A child's trunk is held in an exoskeleton by a corset that closes across a soft front panel. At each of two heights a pair of adjustable buckles for 25 mm webbing lies on that panel, one on each side, and this part joins the two buckles and is pulled to tighten the corset. Each buckle has a bar 3.5 mm thick, its far edge 30 mm from the panel's middle, and beyond it a slot 4 mm wide; the buckle's near end is 21 mm from the middle. A child of 25 kg leaning forward puts about 65 N on each end. Sixty a year.

Tightening from both sides keeps the panel centred, so one strap does both buckles. It is sewn to the panel at its middle. Each end runs out under its buckle's bar, turns round it and comes back toward the middle, where the therapist can pull both ends at once. There the ends turn away from the panel; lying flat, each would reach about 18 mm past the middle and run over the other.

The material is 25 mm webbing, 1.5 mm thick. It fills the buckle's width and still turns tightly round the bar. At 37.5 mm², 65 N is under 2 MPa; the buckles' grip and the seam matter more than the webbing.

Cut flat it is about 213 mm long. Over the last 14 mm each end tapers to about 5 mm, which makes it easy to thread through the buckle's narrow slot. The program shows the strap threaded and its stops sewn, with the tapered tips folded inside them.

Ends that only met at the middle would reach about 20 mm past their buckles, which is little to pull, and nothing would stop them: an end that slipped about 30 mm would leave the bar, and the corset would come loose on that side. So each end is 40 mm longer than that. Once threaded, its last 21 mm is folded over three times, 7 mm at a time, on the face away from the bar, and sewn; four layers are 6 mm thick and catch at the 4 mm slot. Three would be only 4.5 mm, and narrow at the tapered tip, so the soft webbing could squeeze through. About 40 mm is then left to pull.

CAD program (FreeCAD, mm):

```python
"""Middle strap. Sewn on at its middle. Each end turns round a buckle's bar and is drawn back to tighten the corset; a sewn stop keeps it from running out.

The front panel, here called the apron, has its middle at x = 0 and its face at y = -56; z runs up."""

import math
import FreeCAD as App
import Part
from FreeCAD import Vector

WEBBING_W = 25
WEBBING_T = 1.5
CORSET_FRONT = -52
APRON_T = 4
BUCKLE_X = 47
BUCKLE_L = 52
LADDER, LADDER_H, LADDER_R = 11, 5, 2.3  # a strap turns round the bar of its buckle this far from the end, and comes back this much higher
TAIL_X, TAIL_L, TAIL_R = 5, 25, 4  # each end turns away from the panel this far from its middle, and stands out this much
STOP_L, STOP_LAYERS = 7, 4  # the last 21 of each end, folded over three times and sewn once it is threaded
APRON_FRONT = CORSET_FRONT - APRON_T


def rounding(before, corner, after):
    """Start, middle and end of the arc at a corner (x, y, radius)."""
    here = Vector(*corner[:2])
    if len(corner) < 3:
        return here, here, here
    back, on = (Vector(*before[:2]) - here).normalize(), (Vector(*after[:2]) - here).normalize()
    half = math.acos(back.dot(on)) / 2
    reach = corner[2] / math.tan(half)
    return here + back * reach, here + (back + on).normalize() * (corner[2] / math.sin(half) - corner[2]), here + on * reach


def outline(*points):
    """A face through corners (x, y) or (x, y, radius)."""
    arcs = [rounding(points[k - 1], point, points[(k + 1) % len(points)]) for k, point in enumerate(points)]
    edges = []
    for k, (start, middle, end) in enumerate(arcs):
        if (arcs[k - 1][2] - start).Length > 1e-6:
            edges.append(Part.LineSegment(arcs[k - 1][2], start).toShape())
        if (end - start).Length > 1e-6:
            edges.append(Part.Arc(start, middle, end).toShape())
    return Part.Face(Part.Wire(edges))


def ribbon(path, thickness):
    """The section of a bent sheet or strap about its middle line of corners (x, y, radius)."""
    points = [Vector(*point[:2]) for point in path]
    ways = [(b - a).normalize() for a, b in zip(points, points[1:])]
    sides = {1: [], -1: []}
    for point, corner, before, after in zip(points, path, ways[:1] + ways, ways + ways[-1:]):
        out = Vector(-before.y - after.y, before.x + after.x, 0) * (1 / (1 + before.dot(after)))
        for side, edge in sides.items():
            at = point + out * (side * thickness / 2)
            edge.append((at.x, at.y, *[r - side * math.copysign(thickness / 2, before.cross(after).z) for r in corner[2:]]))
    return outline(*sides[-1], *reversed(sides[1]))


def both_sides(half_path):
    return [(-x, *rest) for x, *rest in reversed(half_path)] + half_path


MIDDLE_TURN = BUCKLE_X - BUCKLE_L / 2 + LADDER
TAIL_END = APRON_FRONT - WEBBING_T / 2 - LADDER_H - TAIL_L
MIDDLE_STRAP_PATH = both_sides([(MIDDLE_TURN, APRON_FRONT - WEBBING_T / 2, LADDER_R), (MIDDLE_TURN, APRON_FRONT - WEBBING_T / 2 - LADDER_H, LADDER_R), (TAIL_X, APRON_FRONT - WEBBING_T / 2 - LADDER_H, TAIL_R), (TAIL_X, TAIL_END)])

half = WEBBING_W / 2
strap = ribbon(MIDDLE_STRAP_PATH, WEBBING_T).translated(Vector(0, 0, -half)).extrude(Vector(0, 0, WEBBING_W))
stops = []
for side in (1, -1):  # stops, drawn solid; cut flat, each end tapers to 5 over its last 14, which lies inside the fold
    near, far = side * (TAIL_X - WEBBING_T / 2), side * (TAIL_X - WEBBING_T / 2 + STOP_LAYERS * WEBBING_T)
    stops.append(Part.makeBox(abs(far - near), STOP_L, WEBBING_W, Vector(min(near, far), TAIL_END, -half)))

result = strap.multiFuse(stops).removeSplitter()
Part.show(result)
```
